- Keeps fingers off a moving link on top of a ball robot's deck.
- Datum: turret axis on the deck's top; x right, y rear, z up.
- The link is 8 mm wide and lies at z = 1.5 to 4.5. The centre of its pinned end moves within x = 21 to 56, y = -28 to -12, with 4 mm of link round it. From there it runs back to a crank on the turret.
- The crank's centre swings 54.3 mm from the axis, between 32° and 67° from x. The crank reaches 12 mm from its centre, up to z = 7.8; a screw and washer on it reach 10.5 mm, up to z = 10.3.
- From y = 11 back, the turret's gearbox passes over at z = 11.3. Further forward there are 30 mm of height.
- Deck holes, 3.2 mm, at (42, -35) and (66, -35), reached from below.
- The link is already in place, so the cover must go on from the right.
- Room: x = 15 to 75, y from -43, where a raised dial ends. The turret's post, 22 mm across and 14 mm high, stands on the axis. Load: a hand's push. 4,000 a year.

Two heights are needed: room over the pinned end, and a thin roof that slips under the gearbox. One ABS moulding with 2 mm walls gives both.

The front is a box, 58 x 34 x 12 mm. It holds two bosses for 2.9 mm screws from below, so no screw shows. Behind it a roof reaches back to y = 22. Its underside is at z = 8 and its top at 10, which leaves 1.3 mm under the gearbox. The crank's plate passes 0.2 mm below it.

The crank's screw is too tall for that, so the roof has a round cut of 12 mm radius where the crank stands at the end of its swing. The washer clears it by 1.5 mm.

The box is open to the rear and at the rear of its left side, 8 mm high. The link leaves there, and the same opening lets the cover slide on from the right. A short skirt closes the right side under the roof.

The link sets the place of the left side. With its pin at x = 21 the link swings out to x = 16. A cover that ended at x = 21 would leave 5 mm of it bare, which could squeeze a finger against the turret's post. So the left side stands at x = 15, 1 mm past the link. That leaves 4 mm to the post, too little for a finger.

The part in build123d (millimetres):

```python
"""Link cover. The deck's top, z = 0 in the brief, is at z = 96 here."""

import math
from build123d import *

def polar(origin, radius, angle):
    return origin[0] + radius * math.cos(math.radians(angle)), origin[1] + radius * math.sin(math.radians(angle))


THIN = 2
DRAFT = 1
FINE = 0.6
BOSS = 7
PILOT = 2.3
SMALL_BOSS = 5
SMALL_PILOT = 1.75
DECK_TOP = 96
ANCHOR_X = 30
COVER_X, COVER_Y, COVER_TOP, ROOF_Z, ROOF_END = (15, 73), (-41, -7), 108, 104, 22  # the link swings out to x = 16
COVER_SCREWS = [(42, -35), (66, -35)]  # over the deck's holes
SHAFT_AT = (0, 62)
MODULE = 0.8
WHEEL_TEETH = 47
PINION_TEETH = 16
SWING_TEETH = 22
CRANK_TEETH = 20


def meshed(centre, turn, teeth, way, other):
    """Centre and turn of a gear with `other` teeth that meshes, toward `way`, with the given one."""
    return polar(centre, MODULE * (teeth + other) / 2, way), way + 180 + (180 - (turn - way) * teeth) / other


IDLER = meshed(SHAFT_AT, 0, SWING_TEETH, -23, WHEEL_TEETH)
CRANK_AT, CRANK_MESH = meshed(*IDLER, PINION_TEETH, -45, CRANK_TEETH)
CRANK_WAY = 0
CRANK_R = 7.5
LINK_L = 62.5
CRANK_PIN = polar(CRANK_AT, CRANK_R, CRANK_WAY)
LINK_WAY = -math.degrees(math.acos((ANCHOR_X - CRANK_PIN[0]) / LINK_L))
ANCHOR = polar(CRANK_PIN, LINK_L, LINK_WAY)
SWING = (-17.2, 18)
CUT = Mode.SUBTRACT


def rect(x0, x1, y0, y1, r=0):
    with BuildSketch() as outline:
        with Locations(((x0 + x1) / 2, (y0 + y1) / 2)):
            Rectangle(x1 - x0, y1 - y0)
        if r:
            fillet(outline.vertices(), r)
    return outline.sketch


def inset(box, by, r=0):
    return rect(box[0] + by, box[1] - by, box[2] + by, box[3] - by, r)


def pad(sketch, z0, z1, draft=DRAFT, mode=Mode.ADD, on=Plane.XY):
    """Extrudes the sketch from z0 to z1, narrowing by the draft."""
    way = on.z_dir * math.copysign(1, z1 - z0)
    faces = [on.offset(z0) * face for face in sketch.faces()]
    return extrude([face if face.normal_at().dot(way) > 0 else -face for face in faces], abs(z1 - z0), dir=way, taper=draft, mode=mode)


def posts(places, d, z0, z1, draft=DRAFT, mode=Mode.ADD, on=Plane.XY):
    """Round bosses, d across at z0, narrowing toward z1 by the draft."""
    high = abs(z1 - z0)
    planes = [Plane(on.from_local_coords((x, y, z0)), on.y_dir, on.z_dir * math.copysign(1, z1 - z0)) for x, y in places]
    tip = d / 2 - high * math.tan(math.radians(draft))
    add([Solid.make_cone(d / 2, tip, high, p) if draft else Solid.make_cylinder(d / 2, high, p) for p in planes], mode=mode)


def bores(places, d, z0, z1, draft=0, on=Plane.XY):
    posts(places, d, z0, z1, draft, CUT, on)


def pilots(places, z0, z1, small=False, on=Plane.XY):
    """Cored holes for thread-forming screws."""
    bores(places, (SMALL_PILOT if small else PILOT) + 0.1, z0, z1, FINE, on)


def screw_bosses(places, root, tip, depth=10, small=False, on=Plane.XY):
    """Bosses from a wall at root to tip, each with its pilot hole."""
    way = math.copysign(1, root - tip)
    posts(places, (SMALL_BOSS if small else BOSS) - 0.6, tip, root + way * 0.5, -FINE, on=on)
    pilots(places, tip, tip + way * depth, small, on)


(x0, x1), (y0, y1) = COVER_X, COVER_Y
with BuildSketch() as roof:
    add(rect(x0 + 0.2, x1 - 0.2, y1 - 1, ROOF_END))
    fillet(roof.vertices().group_by(Axis.Y)[-1].sort_by(Axis.X)[-1], 12)
    with Locations(polar((0, 0), math.hypot(*CRANK_AT), math.degrees(math.atan2(CRANK_AT[1], CRANK_AT[0])) + SWING[0])):
        Circle(CRANK_R + 4.5, mode=CUT)  # room for the crank at full swing
with BuildPart() as cover:
    pad(rect(x0, x1, y0, y1, 1.5), DECK_TOP, COVER_TOP)
    fillet(cover.edges().group_by(Axis.Z)[-1], 1)
    pad(roof.sketch, ROOF_Z, ROOF_Z + THIN, 0)
    pad(rect(x1 - 0.2 - THIN, x1 - 0.2, y1 - 1, ROOF_END - 12), ROOF_Z + 0.5, DECK_TOP, FINE)
    pad(inset((x0, x1, y0, y1), THIN, 0.5), DECK_TOP, COVER_TOP - THIN, DRAFT, CUT)
    pad(rect(x0 - 2, x1 - 2.3, ANCHOR[1] - 7, y1 + 2), DECK_TOP, ROOF_Z, DRAFT, CUT)  # the link leaves here
    screw_bosses(COVER_SCREWS, COVER_TOP - THIN, DECK_TOP, 9.5)

result = cover.part
```
